- Stiffener between a column and a 5 mm sheet crossbar that carries a figure's two arms and its neck.
- Datum: the figure's centre line at shoulder height.
- Column in front: 30 mm wide, with M6 screws on the centre line at +15, -35 and -85 mm height. They pass through crossbar and part.
- Crossbar behind: 64 mm high and 64 mm wide down the column. Eight M5 screws come from it at x = ±60 and ±150, z = ±21, and must find their threads in this part.
- The crossbar's ends fold back from x = ±167.5 outward; keep clear.
- Two 14.5 mm plastic pegs on the torso, at x = ±105, z = 0, locate it sideways and in height. Their spacing may vary by 1 mm.
- Worst load: someone leans on a hand with 200 N, which twists one arm of the crossbar with 49 N m.
- Yearly need: one.

Twist decides the thickness. In a strip 64 mm high and 8 mm thick, 49 N m give 49,000 / (0.31 × 64 × 8²) = 39 MPa of shear. Across the peg hole, where two strips of about 24 mm are left, it is near 60, against roughly 110 at yield in aluminium 5052-H32. The crossbar's own stiffness comes on top.

Eight millimetres also leave room for ten turns of M5 thread, so no nuts are needed in front. The part is a flat laser-cut T, 330 mm wide and 64 mm high in its arms, ending 2.5 mm short of the folds. Only the eight threads are added afterwards.

One peg sits in a 14.9 mm hole and sets the position. The other sits in a slot 3 mm longer, which takes up the pegs' spacing and still stops the part from tilting. The column screws pass through 8 mm holes, so the pegs, not the column, decide where the shoulders lie.

The part in build123d (millimetres):

```python
"""Backbone. Heights are from the floor, so the datum at shoulder height lies at z = 1235; the front is toward -y."""

from build123d import *

GLUE = 0.2
SHOULDER_Z = 1235
PEG_X = 105
PEG_D = 14.5
PEG_SLOT = 3
COLUMN = 30
COLUMN_Y = -64
COLUMN_BACK = COLUMN_Y + COLUMN / 2
BAR_T = 5
BAR_W = 64
BAR_FOOT = 1134
BAR_BOLTS = (1150, 1200, 1250)
BACKBONE_T, BACKBONE_REACH = 8, 165  # the plate between column and crossbar, which takes the twist of a hand that is leant on
BACKBONE_BOLTS = [(side * x, SHOULDER_Z + z) for side in (-1, 1) for x in (60, 150) for z in (-21, 21)]
WEB_Y = COLUMN_BACK + BACKBONE_T


def upright(y):
    """The plane at this y, with x across and heights up; it looks to the front."""
    return Plane.XZ.offset(-y)


def rod(plane, points, d, length):
    """Round bosses or holes from a plane along its z (back from it, if the length is negative)."""
    return [Solid.make_cylinder(d / 2, abs(length), Plane(plane.from_local_coords((*p, min(length, 0))), plane.x_dir, plane.z_dir)) for p in points]


PEGS = [(side * PEG_X, SHOULDER_Z) for side in (1, -1)]


def cross(reach, top):
    """Arms to both shoulders and a spine down the column."""
    with BuildSketch() as sketch:
        with Locations((0, SHOULDER_Z)):
            Rectangle(2 * reach, BAR_W)
        with Locations((0, BAR_FOOT)):
            Rectangle(BAR_W, top - BAR_FOOT, align=(Align.CENTER, Align.MIN))
        fillet([v for v in sketch.vertices() if abs(v.X) < BAR_W and v.Y < top - BAR_T], 6)
    return sketch.sketch


def backbone_outline():
    outline = cross(BACKBONE_REACH, SHOULDER_Z + BAR_W / 2)
    with BuildSketch() as plate:
        add(outline)
        with Locations(*[(0, z) for z in BAR_BOLTS]):
            Circle(BACKBONE_T / 2, mode=Mode.SUBTRACT)
        with Locations(PEGS[0]):
            Circle(PEG_D / 2 + GLUE, mode=Mode.SUBTRACT)
        with Locations(PEGS[1]):
            SlotCenterToCenter(PEG_SLOT, PEG_D + 2 * GLUE, mode=Mode.SUBTRACT)
    return plate.sketch


outline = backbone_outline()
with BuildPart() as part:
    extrude(upright(WEB_Y) * outline, amount=BACKBONE_T, dir=(0, -1, 0))
    add(rod(upright(WEB_Y), BACKBONE_BOLTS, 5, BACKBONE_T), mode=Mode.SUBTRACT)  # M5

result = part.part
```
